- Needed: the stub axle at one end of a conveyor's last roller, 6 a year.
- Datum: the end face of the roller's tube, 89 mm outside and 83 mm inside. The stub never comes off it.
- The conveyor's side plate stands from 69 to 75 mm. The axle passes through an open slot 34 mm wide, into which the roller is lowered from above.
- A flanged bearing with a 30 mm bore sits on the plate's outer face, from 75 to 115 mm. It is pushed on from outside, and its grub screw grips at 110.5 mm.
- Radial load at the bearing: 200 N, from the roller's weight and the pull of a jammed chain at the far end. Speed: 93 rpm.

The bearing fixes the axle at 30 mm, which also passes the 34 mm slot with 2 mm on each side. From the bearing's middle to the collar is about 66 mm, so 200 N gives only 5 MPa there.

The journal is turned in one piece from S355, which welds well to the tube. A plug of 82.7 mm reaches 20 mm into the tube and centres the axle before welding. A rim of the tube's own 89 mm diameter, 5 mm thick, butts against its end and takes the weld.

A 40 mm collar follows as far as 28 mm and shortens the slender part. From there the 30 mm shaft runs to 117 mm, 2 mm past the bearing, so the grub screw has full metal under it. Chamfers at the plug and the tip lead both into their seats.

CAD program (build123d, mm):

```python
"""End journal."""

from build123d import *

CONVEYOR_Y = (2150, 3850)
YC = sum(CONVEYOR_Y) / 2
WEB = 6
INSIDE = CONVEYOR_Y[1] - CONVEYOR_Y[0] - 2 * WEB
SPROCKET_L = 72
SPROCKET_Y = CONVEYOR_Y[1] + 6
ROLLER_TUBE = (89, 3)
ROLLER_L = 1550
JOURNAL_PLUG = 20
JOURNAL_RIM = 5
JOURNAL_SHOULDER = 40
JOURNAL_PLAY = 1
JACKSHAFT_Y = (CONVEYOR_Y[0] - 42, SPROCKET_Y + SPROCKET_L)
SHAFT = 30
UCFL206 = dict(bore=30, length=148, width=80, bolts=117, flange=14, hub=31, height=40)
JOURNAL_SEAT = (INSIDE - ROLLER_L) / 2 - UCFL206["height"] - JOURNAL_PLAY  # from the tube's end to the collar's end; set by the idle and drive journals, whose bearings sit inside the side plates
JOURNAL_L = {"idle": JOURNAL_SEAT + UCFL206["height"] - 2, "end": YC - ROLLER_L / 2 - JACKSHAFT_Y[0], "drive": JACKSHAFT_Y[1] - YC - ROLLER_L / 2}


def journal_profile(kind):
    """The plug lies below z = 0, in the tube."""
    d, plug, length = ROLLER_TUBE[0], ROLLER_TUBE[0] - 2 * ROLLER_TUBE[1] - 0.3, JOURNAL_L[kind]
    return [(0, -JOURNAL_PLUG), (plug - 2, -JOURNAL_PLUG), (plug, 1 - JOURNAL_PLUG), (plug, 0), (d, 0), (d, JOURNAL_RIM - 1), (d - 2, JOURNAL_RIM), (JOURNAL_SHOULDER, JOURNAL_RIM),
            (JOURNAL_SHOULDER, JOURNAL_SEAT - 1), (JOURNAL_SHOULDER - 2, JOURNAL_SEAT), (SHAFT, JOURNAL_SEAT), (SHAFT, length - 1), (SHAFT - 2, length), (0, length)]


profile = journal_profile("end")

with BuildPart() as part:
    with BuildSketch(Plane.XZ):
        with BuildLine():
            Polyline(*[(d / 2, z) for d, z in profile], close=True)
        make_face()
    revolve(axis=Axis.Z)

result = part.part
```
